Distances run outward from the middle plane of a rubber track.

- This wheel carries a tracked robot on the inside of its track. Wheels run in pairs, one each side of the track's guide lugs.
- Track: 98 mm wide; its inner face lies 50 mm below the axle. Lugs are 32 mm wide and 20 mm high.
- Carrier on the axle: a 56 mm flange from 19 to 29 mm, then a 33.96 mm spigot to 42 mm. Its flange has three M4 threads on a 47 mm circle.
- Outside, a 58 mm cap with a 4 mm flange shares those three screws, M4 x 30.
- The wheel must come off outward for a change of track, leaving the axle in place.
- Load: with the robot about to tip, 150 kg rests on four wheels, so 370 N each, plus shocks. Speed is about 3 turns a second.
- Mud, grit and water; no lubrication.
- 800 a year.

A wheel in wet grit should neither rust nor need a coating that wears off, so I turn it from acetal bar. At 800 a year a mould could be considered, but turning holds the spigot's bore directly and leaves the section free to be thick.

The track sets the diameter at 100 mm. The running face starts 19 mm from the middle plane, which leaves the 32 mm lugs 3 mm each side, and ends at 45 mm. Its edges are rounded 3 and 4 mm.

A 34 mm bore centres the wheel on the spigot. A 56.5 mm recess passes over the carrier's flange. Beyond the recess stands a web 18 mm thick, so an M4 x 30 screw has 8 mm left for the carrier's thread.

The outer face rises 2 mm inside a 68 mm circle, which gives the cap its flat seat.

The model, in FreeCAD:

```python
"""Road wheel."""

import math
import FreeCAD as App
import Part
from FreeCAD import Vector

CLEARANCE = {2: 2.4, 2.5: 2.7, 3: 3.4, 4: 4.5, 5: 5.5, 6: 6.6, 8: 9, 10: 11, 12: 13}
WHEEL_GAP = 19
WHEEL_FACE = 45
ROAD = dict(d=100, screws=(47, 3), dish=-2, dish_d=68)
CARRIER_D = 56
CARRIER_SPIGOT = 34
NUT_FLOOR = 29


def half_section(*corners):
    """The half section of a round piece, through square corners (diameter, z).
    A third number rounds that corner or, if it is negative, chamfers it."""
    points = [Vector(corner[0] / 2, 0, corner[1]) for corner in corners]
    edges, ends = [], []
    for i, corner in enumerate(corners):
        size = corner[2] if len(corner) == 3 else 0
        p = points[i]
        back = (points[i - 1] - p).normalize() * abs(size)
        ahead = (points[(i + 1) % len(points)] - p).normalize() * abs(size)
        ends.append((p + back, p + ahead))
        if size > 0:
            middle = p + (back + ahead) * (1 - math.sqrt(0.5))
            edges.append(Part.Arc(p + back, middle, p + ahead).toShape())
        elif size < 0:
            edges.append(Part.LineSegment(p + back, p + ahead).toShape())
    for i in range(len(ends)):
        edges.append(Part.LineSegment(ends[i - 1][1], ends[i][0]).toShape())
    return Part.Face(Part.Wire(Part.sortEdges(edges)[0]))


def bolt_circle(d, count, z=0):
    """Places on a circle."""
    angles = [2 * math.pi * k / count for k in range(count)]
    return [Vector(d / 2 * math.cos(a), d / 2 * math.sin(a), z) for a in angles]


def drilled(shape, spots, d, depth):
    return shape.cut([Part.makeCylinder(d / 2, depth, spot, Vector(0, 0, -1)) for spot in spots])


w = ROAD

face, recess = WHEEL_FACE - w["dish"], CARRIER_D + 0.5
dish = [(w["dish_d"], WHEEL_FACE), (w["dish_d"], face, -0.8)]
wheel = half_section(
    (CARRIER_SPIGOT, NUT_FLOOR, -0.8), (recess, NUT_FLOOR), (recess, WHEEL_GAP, -0.5),
    (w["d"], WHEEL_GAP, 3), (w["d"], WHEEL_FACE, 4), *dish, (CARRIER_SPIGOT, face, -0.4),
).revolve(Vector(0, 0, 0), Vector(0, 0, 1), 360)
wheel = drilled(wheel, bolt_circle(*w["screws"], face), CLEARANCE[4], face - NUT_FLOOR)

result = wheel
Part.show(result)
```
